- Carries a soft tyre and passes a child's push into a flywheel drive.
- Two per toy, 600,000 a year.
- Axle: steel, 2.0 across with a light knurl. The wheel is pressed on by 6.8, up to the axle's end, and never comes off again.
- Inboard there is a bearing tube, 4.8 across, whose end lies 0.2 from the wheel and limits its side play.
- Tyre: moulded bore 22.7, 4.2 wide, 27 outside; stretched on by hand. It must not walk off.
- Room: a slot in the floor plate, 7.4 wide, starting 0.3 outboard of the tube's end. The plate's top lies 5.5 below the axle's centre, so the rim and tyre dip into the slot and the hub passes above it.
- Load per wheel: 13.6 N from above, and about 145 mN m when the tyre skids.
- Indoor floors; sizes in mm.

A press fit that lasts needs a plastic that stretches without cracking, so I choose PP, injection moulded. The bore is 1.92 mm, 0.08 mm tight on the axle, with a lead-in at both mouths. Its grip at 145 mN m is to be tested. So is its hold along the axle, once the PP has relaxed: a sideways skid pulls with about 11 N (145 / 13.5), and a knurl that carries the torque may still let the wheel creep outward. The slot's outer edge, 0.7 mm from the rim, stops it long before it leaves the axle, but there it would rub and brake the toy. As a loose wheel is small enough for a child to choke on, the closed toy is to be tested too, with a pull of 90 N on the wheel.

The hub is 4.6 mm across and 6.8 mm long. It stands 0.8 mm inboard of the rim, so only the hub can touch the bearing tube, at a small radius where rubbing costs little.

The tyre sits in a groove 4.2 mm wide and 23.2 mm across. That stretches it by 0.5 mm, about 2%, so it grips. Flanges 0.7 mm high keep it from walking off. The groove is an undercut along the axle, and two slides in the mould form it.

A single web, 1.1 mm thick, joins hub and rim in the middle of the 6 mm width, right under the tyre, so the load does not tilt the rim. The rim is 1 mm thick, close to the web, and the piece cools evenly.

CAD program (FreeCAD, mm):

```python
"""Drive wheel. Hub, web and a grooved rim; z runs outward from the hub's inner end."""

import math
import FreeCAD as App
import Part
from FreeCAD import Vector

WHEEL_TIGHT = 0.08  # interference of the PP wheels on their knurls
AXLE_D = 2
DRIVE_AXLE_L = 44
WEB_T = 1.1  # thickness of the web
HUB_D = 4.6
FLOAT = 0.2
TUBE_Z = 15
RIM_D, RIM_T, RIM_FLANGE_D, WHEEL_W = 23.2, 1, 24.6, 6
TYRE_W = 4.2


def outline(corners):
    """A face through corners (point, radius)."""
    bends = []
    for (a, _), (b, radius), (c, _) in zip([corners[-1], *corners], corners, [*corners[1:], corners[0]]):
        if not radius:
            bends.append([b])
            continue
        u, v = (b - a).normalize(), (c - b).normalize()
        turn = u.getAngle(v) / 2
        back = radius * math.tan(turn)
        bends.append([b - u * back, b + (v - u).normalize() * (radius / math.cos(turn) - radius), b + v * back])
    edges = []
    for bend, following in zip(bends, [*bends[1:], bends[0]]):
        if len(bend) == 3:
            edges.append(Part.Arc(*bend).toShape())
        edges.append(Part.LineSegment(bend[-1], following[0]).toShape())
    return Part.Face(Part.Wire(edges))


def turned(profile):
    """A body of revolution from points (along, radius, fillet), about z."""
    face = outline([(Vector(0, p[1], p[0]), p[2] if len(p) > 2 else 0) for p in profile])
    return face.revolve(Vector(0, 0, 0), Vector(0, 0, 1), 360)


HUB_L = DRIVE_AXLE_L / 2 - TUBE_Z - FLOAT

r, flange, hub = RIM_D / 2, RIM_FLANGE_D / 2, HUB_D / 2
bore, lead = (AXLE_D - WHEEL_TIGHT) / 2, 0.2  # a through hole, with a lead-in at both mouths
inner, middle = HUB_L - WHEEL_W, HUB_L - WHEEL_W / 2
web, groove = (middle - WEB_T / 2, middle + WEB_T / 2), (middle - TYRE_W / 2, middle + TYRE_W / 2)
section = [(lead, bore), (0, bore + lead), (0, hub - 0.1), (web[0], hub, 0.4), (web[0], r - RIM_T, 0.4),
           (inner, r - RIM_T + 0.05), (inner, flange, 0.3),
           (groove[0] - 0.03, flange), (groove[0], r), (groove[1], r), (groove[1] + 0.03, flange), (HUB_L, flange, 0.3),
           (HUB_L, r - RIM_T + 0.05), (web[1], r - RIM_T, 0.4), (web[1], hub, 0.4), (HUB_L, hub - 0.05),
           (HUB_L, bore + lead), (HUB_L - lead, bore)]

result = turned(section)
Part.show(result)
```
